A fabric sunshade starts at the front edge of a rover's deck and rises from there. Its lower hem must be held down evenly, so that the screws don't tear out.

- Hem: 1,272 mm wide, 1 mm thick, flat on the deck for 21 mm from the front edge; then it curves up.
- Screws: M5, in a row 10 mm behind the edge, at 120, 360 and 600 mm either side of the middle.
- Under the hem: 1.2 mm deck sheet on a slot rail. Screws may reach at most 6.2 mm below the rail's top.
- Pull: about 100 N in a gust, spread over the width.
- People brush past it; no sharp corners.
- The shade must come off with a hand tool.
- 2 a year.

The pull has to be spread between screws that stand 240 mm apart, so a flat metal strip lies over the whole hem. It is 1,272 mm long, as wide as the cloth, and 20 mm deep. That puts the screws on its centreline and ends it 1 mm before the cloth curves up, so its edge doesn't chafe the bend.

A gust of 100 N is about 0.08 N/mm. This bends the strip most at the screws, with 0.08 × 240² / 10 = 460 N mm. The holes leave 14.5 mm of its width there; with a modulus of 14.5 × 2.28² / 6 = 12.6 mm³ that is 37 MPa. So 2.28 mm sheet is ample.

M5 × 10 screws reach 10 − 2.28 − 1 − 1.2 = 5.5 mm into the rail, short of the limit. The strip is laser-cut from 5052 with six 5.5 mm holes and 2 mm corner radii. The laser leaves sharp edges and burrs, which would scratch people who brush past and chafe the cloth. So all edges, those of the holes too, must be deburred and rounded to about 0.5 mm before the strip is fitted; the program doesn't draw this.

The part in CadQuery (millimetres):

```python
"""Hem strip. The origin is the middle of its underside, on the screw row, 10 mm behind the deck's front edge; z points up."""

import cadquery as cq

CLEAR = {3: 3.4, 4: 4.5, 5: 5.5, 6: 6.6, 8: 9, 10: 11, 12: 13.5}
both = lambda *values: [s * v for v in values for s in (-1, 1)]
CLOTH_LOW = 636
HEM_W, HEM_T = 20, 2.28
size = (2 * CLOTH_LOW, HEM_W)
thickness = HEM_T
holes = [(x, 0) for x in both(120, 360, 600)]
corner = 2

result = (
    cq.Workplane("XY")
    .box(*size, thickness, centered=(True, True, False))
    .edges("|Z")
    .fillet(corner)
    .cut(
        cq.Workplane("XY")
        .pushPoints(holes)
        .circle(CLEAR[5] / 2)
        .extrude(thickness)
    )
)
```
